The drone stands on two parallel skids, each joined to two legs.
- Datum: the skid's middle, x along it.
- Clamps at x ±63, each 38 mm long and bored 19.05 mm, hold it to the legs. Each has a 4.4 mm stud, 2 mm high, that points inward from the outboard side and keeps the skid from sliding.
- Foam sleeves, 202 mm long, 50 mm outside and bored 18 mm, are centred at x ±191. They touch the ground and should cover the skid's ends.
- Landing at twice the aircraft's weight: 125 N upward on each sleeve.
- Wet ground, fertiliser, pesticide.
- Low mass and low price; 2,000 a year.

Clamps and foam both want a plain cylinder of 19.05 mm, so I use stock 3/4 inch tube in 6061-T6, sawn to length and anodised.

The foam ends at x ±292. I make the skid 570 mm long, so that its cut ends lie 7 mm inside the foam.

A landing load at the middle of a sleeve acts 109 mm beyond the clamp's edge: 125 x 109 = 13.6 N m. With a 1.2 mm wall that is 13,600 / 283 = 48 MPa, a fifth of yield, so a thicker wall would only add mass.

Each stud gets a 4.5 mm hole at x ±63, through one wall only. The holes face outboard, near the neutral axis of the landing load, so they hardly weaken the tube where it is bent most.

The part in build123d (millimetres):

```python
"""Skid. The brief's x runs along z here, from the same middle; y points outboard."""

import math
from build123d import *

LEG_X = 63
LEG_D, LEG_WALL, SKID_L = 19.05, 1.2, 570
STUD_HOLE = 4.5
BASE = (Align.CENTER, Align.CENTER, Align.MIN)
Y = Vector(0, 1, 0)
SIDES = (1, -1)


def tan(angle):
    return math.tan(math.radians(angle))


def peg(d, at, way, length, draft=0, mode=Mode.ADD):
    """A round boss that narrows by its draft."""
    with Locations(Plane(at, z_dir=way)):
        if draft:
            Cone(d / 2, d / 2 - length * tan(draft), length, align=BASE, mode=mode)
        else:
            Cylinder(d / 2, length, align=BASE, mode=mode)


def bore(d, at, way, length, draft=0):
    peg(d, at, way, length, draft, Mode.SUBTRACT)


def ring(outer, inner, length, start=0):
    with BuildPart() as part:
        with BuildSketch(Plane.XY.offset(start)):
            Circle(outer / 2)
            Circle(inner / 2, mode=Mode.SUBTRACT)
        extrude(amount=length)
    return part.part


with BuildPart() as skid:
    add(ring(LEG_D, LEG_D - 2 * LEG_WALL, SKID_L, -SKID_L / 2))
    for side in SIDES:
        bore(STUD_HOLE, (0, 0, side * LEG_X), Y, LEG_D)

result = skid.part
```
